The nose of a cave rover's plastic lid must be held down on its foam gasket without being pulled too far, and this part sets that height at each front corner. It stands on the hull's 4 mm floor, over a 4.5 mm hole countersunk for an M4 screw from beneath, and meets the lid's flat underside 80.9 mm above the floor. The lid is 2.1 mm thick there, with a 5.5 mm hole for an M4x8 button screw on a 1 mm washer; the clamp force is up to 200 N. The floor stays flat for 8 mm round the axis. It is dry inside, -10 to 40 °C, and four are needed a year.

The lid's height depends on one length, so I make a plain post 80.9 mm long, turned from 6061-T6 bar. The lid then stops on metal, and the screw can't crush the foam any further.

At 8 mm diameter the post stays well inside the flat floor. Its 7.4 mm top face round the lid's 5.5 mm hole leaves 19.2 mm² of bearing: 200 / 19.2 = 10.4 MPa on the plastic.

Both ends are tapped M4. The lower thread is 9.5 mm deep and takes the 8 mm that a 12 mm screw leaves above the floor. The upper one is 6.5 mm deep, for the 4.9 mm left after washer and lid, so the screw clamps before it bottoms. Small chamfers of 0.3 mm take the edge off both ends.

The model, in build123d:

```python
"""Lid post, upright as fitted. Its foot is at z = 31, the upper face of the hull's floor."""

import functools
import math
from build123d import *

PITCH = {2: 0.4, 2.5: 0.45, 3: 0.5, 4: 0.7, 5: 0.8, 6: 1}
HOUSING_TOP = 27
TUB_FLOOR = 4
FLOOR = HOUSING_TOP + TUB_FLOOR
LID_T = 2.1
POST_D = 8
POST_SEAT = 114


def facing(point, way, x=None):
    """The place at point whose z is way."""
    return Plane(origin=point, x_dir=x, z_dir=way).location


def outline(*steps):
    """A face through corners (x, y); ((x, y), (x, y)) is an arc through the first point to the second."""
    edges, here = [], steps[0]
    for step in [*steps[1:], steps[0]]:
        end = step[1] if isinstance(step[0], tuple) else step
        if math.dist(here, end) > 1e-6:
            edges.append(Edge.make_three_point_arc(here, *step) if end is not step else Edge.make_line(here, end))
        here = end
    face = Face(Wire(edges))
    return face if face.normal_at().Z > 0 else -face


def section(*points):
    """Half a turned section, from points (diameter, z)."""
    return Plane.XZ * outline(*((d / 2, z) for d, z in points))


@functools.cache
def tapped(d, depth):
    """A blind tapped hole down from z = 0, drilled three pitches deeper."""
    core, bottom = d - PITCH[d], depth + 3 * PITCH[d]
    return Solid.revolve(section((0, 0), (d, 0), (d, -depth), (core, -depth), (core, -bottom), (0, -bottom - core / 2 * math.tan(math.radians(20)))), 360, Axis.Z)


POST_TOP, POST_TAPS = POST_SEAT - LID_T, (9.5, 6.5)
POST_SECTION = [(0, FLOOR), (POST_D - 0.6, FLOOR), (POST_D, FLOOR + 0.3), (POST_D, POST_TOP - 0.3), (POST_D - 0.6, POST_TOP), (0, POST_TOP)]

with BuildPart() as post:
    revolve(section(*POST_SECTION), Axis.Z)
    with Locations(facing((0, 0, FLOOR), (0, 0, -1))):
        add(tapped(4, POST_TAPS[0]), mode=Mode.SUBTRACT)
    with Locations((0, 0, POST_TOP)):
        add(tapped(4, POST_TAPS[1]), mode=Mode.SUBTRACT)

result = post.part
```
